Design the front band under the top cover of an indoor delivery robot, which must let a depth camera and four sonar heads look out; 1,500 a year, indoors, with only light knocks. Datum is the robot's upright axis at floor level, −y ahead, in mm: the cover's 212 radius rim, centred on y = −5, lies on a plane through z = 879 that rises 12 degrees forward, and the front shell's edge, which hides the band's lower border, climbs from (y −216, z 724) through (−171, 798) to (−95, 896). The 140 x 28 camera looks 55 degrees below level through a window 122 x 24 centred at (0, −184, 884), whose 132 x 34 pane is glued on squarely behind it, the sonars sit in two soft sleeves, 49 x 22 and with a flange behind, at x = ±33, z = 781, each square to the round face, and two frame uprights with front faces at y = −145 take M5 screws at x = ±75, z = 712.

The camera decides this shape. To look 55 degrees down from behind a nearly upright face it needs a recess, so a wedge-shaped pocket is sunk into the band. Its roof slopes 35 degrees and holds the window square to the view; its floor falls away at 42 degrees. An opening cut level through the sloping roof would lie 4.3 mm further down the slope on the inside. The pane, squarely behind the window, would have only 0.7 mm to be glued on along its lower edge. So the opening's lower edge is cut square to the roof, which still draws forward. Its upper edge runs level and its ends flare to suit: the opening is 122 x 24 mm at the pane, which has 5 mm to be glued on all round, and 126 x 28 mm at the pocket.

The piece is ABS, moulded with a 3 mm wall and pulled straight forward. The face, which leans 3 degrees, looks along the pull and still stands 12 degrees to it at its rear ends, the pocket's sides splay, and the window opening widens forward and the sleeve slots are cut along the pull, so all of them draw with the cavity and need no slide.

Each sonar sleeve gets a flat seat of 58 x 30 mm, 5.5 mm behind the face, because a flat flange can't be glued to a round wall. Two deep wells run back to the uprights. Each ends in a 3 mm floor with a 5.5 mm hole, so the screw clamps plastic straight onto the frame. The lower border continues behind the front shell, which covers it and the screws.

The model, in CadQuery:

```python
"""Collar."""

import math
import cadquery as cq

WALL = 3
SEAM = 0.3  # gap between two shells
DRAFT = 1
COVE = WALL / 2
CREASE_Z, CREASE_TILT = 879, 12  # plane between top cover and collar
CREASE_R, CREASE_Y = 212, -5
COLLAR_LEAN = 3
COLLAR_EDGE = [(-240, 696), (-165, 699), (-110, 830), (-50, 870), (-50, 940), (-240, 940)]  # behind the front shell
POCKET_BACK, POCKET_ROOF, POCKET_FLOOR = (-146, 858), 35, 42  # y, z of the pocket's crease; slopes from it
POCKET_TOP_W, POCKET_LOW_W, POCKET_TOP_Z, POCKET_LOW_Z = 176, 134, 908, 800
WINDOW_W = 122
WINDOW_H = 24
WINDOW_UP = 46
NOTCH_X, NOTCH_Z = 54, 901
SONAR_X = 33
SONAR_Z = 781
SLEEVE_W = 49
SLEEVE_H = 22
DECK_FRONT = -125
PROFILE = 20
FRONT_AT = (75, DECK_FRONT - PROFILE / 2)
COLLAR_SCREW_Z = 712
AHEAD = cq.Vector(0, -1, 0)
SIDES = (1, -1)  # left, right


def sin(a):
    return math.sin(math.radians(a))


def cos(a):
    return math.cos(math.radians(a))


def tan(a):
    return math.tan(math.radians(a))


def across(points, x0=-300, x1=300):
    """A (y, z) outline drawn out along x."""
    return cq.Workplane("YZ").workplane(offset=x0).polyline(points).close().extrude(x1 - x0)


def slanted(outline, way):
    """An outline drawn out along a vector that need not be square to it."""
    return cq.Workplane(obj=cq.Solid.extrudeLinear(cq.Face.makeFromWires(outline.val()), way))


def peg(at, way, d, length, draft=0):
    """A round boss or bore from a point; with draft it widens on its way."""
    if draft:
        solid = cq.Solid.makeCone(d / 2, d / 2 + length * tan(draft), length, at, way)
    else:
        solid = cq.Solid.makeCylinder(d / 2, length, at, way)
    return cq.Workplane(obj=solid)


CREASE = cq.Plane((0, 0, CREASE_Z), (1, 0, 0), (0, sin(CREASE_TILT), cos(CREASE_TILT)))
ROOF = cq.Plane(
    (0, POCKET_BACK[0] - WINDOW_UP * cos(POCKET_ROOF), POCKET_BACK[1] + WINDOW_UP * sin(POCKET_ROOF)),
    (1, 0, 0),
    (0, sin(POCKET_ROOF), cos(POCKET_ROOF)),
)


def crease_z(y):
    return CREASE_Z - y * tan(CREASE_TILT)


def sonar_seat(side):
    """On the collar's face, looking out."""
    ahead = math.sqrt(CREASE_R**2 - SONAR_X**2)
    y = CREASE_Y - ahead
    way = (side * SONAR_X, -ahead, -ahead * tan(COLLAR_LEAN))
    return cq.Plane(
        (side * SONAR_X, y + (crease_z(y) - SONAR_Z) * tan(COLLAR_LEAN), SONAR_Z),
        (ahead, side * SONAR_X, 0),
        way,
    )


def plan_circle(r, y, rise=0):
    """An outline parallel to the crease that is round seen from above."""
    plane = cq.Plane((0, y, crease_z(y) + rise), CREASE.yDir, CREASE.zDir)
    return cq.Workplane(plane).ellipse(r / cos(CREASE_TILT), r)


def neck(depth=0, rise=0):
    """The collar's body, which leans forward up to the crease."""
    top = plan_circle(CREASE_R - depth, CREASE_Y - rise * tan(COLLAR_LEAN), rise)
    return slanted(top, cq.Vector(0, sin(COLLAR_LEAN), -cos(COLLAR_LEAN)) * 290)


def pocket(depth=0):
    """The camera pocket: a wedge between roof and floor, with splayed sides."""
    y, z = POCKET_BACK
    half, middle = (POCKET_ROOF + POCKET_FLOOR) / 2, (POCKET_FLOOR - POCKET_ROOF) / 2
    y, z = y + depth / sin(half) * cos(middle), z + depth / sin(half) * sin(middle)

    def width(at):
        slope = (POCKET_TOP_W - POCKET_LOW_W) / (POCKET_TOP_Z - POCKET_LOW_Z)
        return (POCKET_LOW_W + slope * (at - POCKET_LOW_Z)) / 2 + depth

    solid = across([(y, z), (y - 100, z + 100 * tan(POCKET_ROOF)), (y - 100, z - 100 * tan(POCKET_FLOOR))], -120, 120)
    for s in SIDES:
        side = cq.Plane((s * width(z), -198, z), normal=(s, tan(10), width(z) - width(z + 1)))
        solid = solid.cut(cq.Workplane(side).rect(500, 500).extrude(150))
    return solid.edges("not <Y").fillet(4 + depth)


def collar_body(depth=0):
    solid = neck(depth, depth - SEAM).cut(pocket(depth))
    # the pocket's mouth in the leaning wall
    mouth = solid.faces("%EXTRUSION").edges().filter(lambda e: e.Center().y < -150)
    return mouth.fillet(COVE if depth else 2.5)


back = FRONT_AT[1] - PROFILE / 2
collar = collar_body().cut(collar_body(WALL)).intersect(across(COLLAR_EDGE))
inside = neck(1)
for s in SIDES:
    at = cq.Vector(s * FRONT_AT[0], back, COLLAR_SCREW_Z)  # screw well to the upright
    collar = collar.union(peg(at, AHEAD, 15, 70, DRAFT).intersect(inside))
    collar = collar.cut(peg(at + AHEAD * WALL, AHEAD, 10.5, 70, DRAFT)).cut(peg(at, AHEAD, 5.5, WALL))

    seat = cq.Workplane(sonar_seat(s))  # flat seat for a sonar sleeve
    pad = seat.workplane(offset=-5.5).slot2D(SLEEVE_W + 9, SLEEVE_H + 8)
    collar = collar.union(slanted(pad, AHEAD * 6).intersect(inside))
    sleeve = seat.workplane(offset=-3).slot2D(SLEEVE_W + 1.2, SLEEVE_H + 0.8)
    collar = collar.cut(slanted(sleeve.translate(AHEAD * -8), AHEAD * 16))

    notch = (  # notch in the roof's lip
        cq.Workplane(ROOF)
        .workplane(offset=1.2)
        .pushPoints([(s * NOTCH_X, (ROOF.origin.z - NOTCH_Z) / sin(POCKET_ROOF))])
        .rect(11 - 2 * 2, 9 - 2 * 2)
        .offset2D(2)
    )
    collar = collar.cut(slanted(notch, AHEAD * 20))

window = []
for rise in (-1, WALL + 1):  # window, full size at the pane; its lower edge is square to the roof, its upper edge level
    flare = (WALL - rise) / tan(POCKET_ROOF) / 2
    window.append(
        cq.Workplane(ROOF)
        .workplane(offset=rise)
        .pushPoints([(0, -flare)])
        .slot2D(WINDOW_W + 2 * flare, WINDOW_H + 2 * flare)
        .val()
    )
collar = collar.cut(cq.Workplane(obj=cq.Solid.makeLoft(window, True)))

result = collar
```
